Each joint motor of a robot arm has its drive board right behind it, in a closed tube without moving air. This part holds the board and must lead its heat into the motor's case. x runs back from the motor's rear face, z up from its axis.

- Motor: 31 mm across, with M2 threads at y ±10, z 4. Its leads come out above the axis, near the middle.
- Board: 62 x 26 mm, underside at z -9, held by M2.5 screws at x 7.5 and 61.5, y 0.
- Hot spot: under the board at x 31, y 3. A thermal pad of 12 x 9 mm, 0.4 mm thick when squeezed, goes there, with its middle at y 2.
- Motor, holder and board together slide through a bore of 32.5 mm.

Number needed: 500 a year.

Heat decides this part. I mill it in one piece from 6061-T6, because a joint between foot and shelf would hold the heat back.

The foot is a disc 31 mm across and 3 mm thick, flat on the motor's rear face. A slot 12 mm wide, open at the top, lets the leads out.

The shelf under the board is 13 mm wide and 2.5 mm thick, with its underside at z -14. Its lower corners then lie 15.4 mm from the axis, inside the bore's 16.25. From the hot spot to the foot is 28 mm, so each watt warms the spot by 28 / (0.167 x 13 x 2.5) = 5 K over the motor.

A raised pad of 12 x 9 mm stops 0.4 mm short of the board, which squeezes the thermal pad. Two blocks across the shelf carry the board at its screws, so tightening them can't bend it.

The model, in FreeCAD:

```python
"""Board holder. Sits on a motor's tail, on x = 0, and leads the heat of the board's bridge, its hot spot, into the motor's case and so into the arm."""

import FreeCAD as App
import Part
from FreeCAD import Vector

DRIVE_BOARD = (62, 26)
DRIVE_HOLES = [(-27, 0), (27, 0)]
BRIDGE_AT = (-3.5, 3)
HOLDER_X = 34.5
BOARD_DROP = 9
SHELF_W = 13
HEAT_PAD = (12, 9, 0.4)
CLEAR = {2: 2.4, 2.5: 2.9, 3: 3.4, 4: 4.5, 5: 5.5, 6: 6.6, 8: 9}
X = Vector(1, 0, 0)
Z = Vector(0, 0, 1)
SIDES = (-1, 1)
YZ = App.Placement(Vector(0, 0, 0), App.Rotation(Vector(1, 1, 1), 120))


def drilled(d, places, way, depth):
    return [Part.makeCylinder(d / 2, depth, Vector(*p), way) for p in places]


def block(xs, ys, zs):
    return Part.makeBox(xs[1] - xs[0], ys[1] - ys[0], zs[1] - zs[0], Vector(xs[0], ys[0], zs[0]))


def pad(plane, centres, w, h, r, depth):
    """Rectangles with round corners, raised from a plane."""
    pads = []
    for x, y in centres:
        box = Part.makeBox(w, h, depth, Vector(x - w / 2, y - h / 2, 0))
        corners = [e for e in box.Edges if e.BoundBox.ZLength > depth / 2]
        pads.append(box.makeFillet(r, corners).transformed(plane.toMatrix()))
    return pads


shelf = -BOARD_DROP - 2.5
holder = Part.makeCylinder(15.5, 3, Vector(0, 0, 0), X)
holder = holder.cut(pad(YZ, [(0, 14)], 12, 28, 4.5, 3))  # the motor's leads lie in here

parts = [block((3, HOLDER_X + DRIVE_BOARD[0] / 2), (-SHELF_W / 2, SHELF_W / 2), (shelf - 2.5, shelf))]
parts += pad(
    App.Placement(Vector(0, 0, shelf), App.Rotation()),
    [(HOLDER_X + BRIDGE_AT[0], BRIDGE_AT[1] - 1)],
    *HEAT_PAD[:2],
    1,
    2.5 - HEAT_PAD[2],
)
for x, _ in DRIVE_HOLES:
    parts.append(block((HOLDER_X + x - 4.5, HOLDER_X + x + 4), (-SHELF_W / 2, SHELF_W / 2), (shelf, -BOARD_DROP)))
holder = holder.fuse(parts).removeSplitter()

holder = holder.cut(drilled(2.5, [(HOLDER_X + x, y, -BOARD_DROP) for x, y in DRIVE_HOLES], -Z, 6))
holder = holder.cut(drilled(CLEAR[2], [(0, s * 10, 4) for s in SIDES], X, 3))

result = holder.removeSplitter()
Part.show(result)
```
